- Clear window of a small colour sensor that looks down at a floor 16 mm away.
- Datum: the inside of the housing's front wall. The wall is 1.5 thick, with a 16 mm round opening; nothing may stand proud of it.
- Behind the wall is a room 20.6 mm square.
- A black tube keeps light from the LEDs around it off the detector inside it. Its end stands 1 mm behind the datum, with a 5.6 bore, and it has to be kept central.
- The tube's other end stands on the circuit board, 6.7 mm behind the datum.
- Dust, fluff and children's fingers; no load beyond a fingertip.
- Quantity: 300,000 a year.

White light has to go out and come back without a tint, so this is clear acrylic from a polished mould.

It is a stepped round. The front step fills the 16 mm opening with 0.1 to 0.3 mm clearance all round and ends 0.1 mm below the housing's face, out of reach of scratches from a flat surface. Behind it, an 18 mm flange, 1 mm thick, bears on the wall. The black tube presses it there, so it needs no glue that could fog it.

A low boss on the back, 5.4 mm across and 0.8 high, enters the tube and centres it.

The weak point is that LED light can creep sideways inside the clear plate to the detector. How much does so must be measured.

The part in CadQuery (millimetres):

```python
"""Lens. A flanged window; its boss centres the baffle. The origin is the flange's seat."""

import cadquery as cq

CUBE_WALL = 1.5
WINDOW, LENS_FLANGE, BAFFLE_BORE = 16, 18, 5.6

lens = (
    cq.Workplane("XZ")
    .polyline([
        (0, CUBE_WALL - 0.1),
        (WINDOW / 2 - 0.3, CUBE_WALL - 0.1),
        (WINDOW / 2 - 0.1, 0),
        (LENS_FLANGE / 2, 0),
        (LENS_FLANGE / 2 - 0.1, -1),
        (BAFFLE_BORE / 2 - 0.1, -1),
        (BAFFLE_BORE / 2 - 0.3, -1.8),
        (0, -1.8),
    ])
    .close()
    .revolve(360, (0, 0, 0), (0, 1, 0))
)

result = lens
```
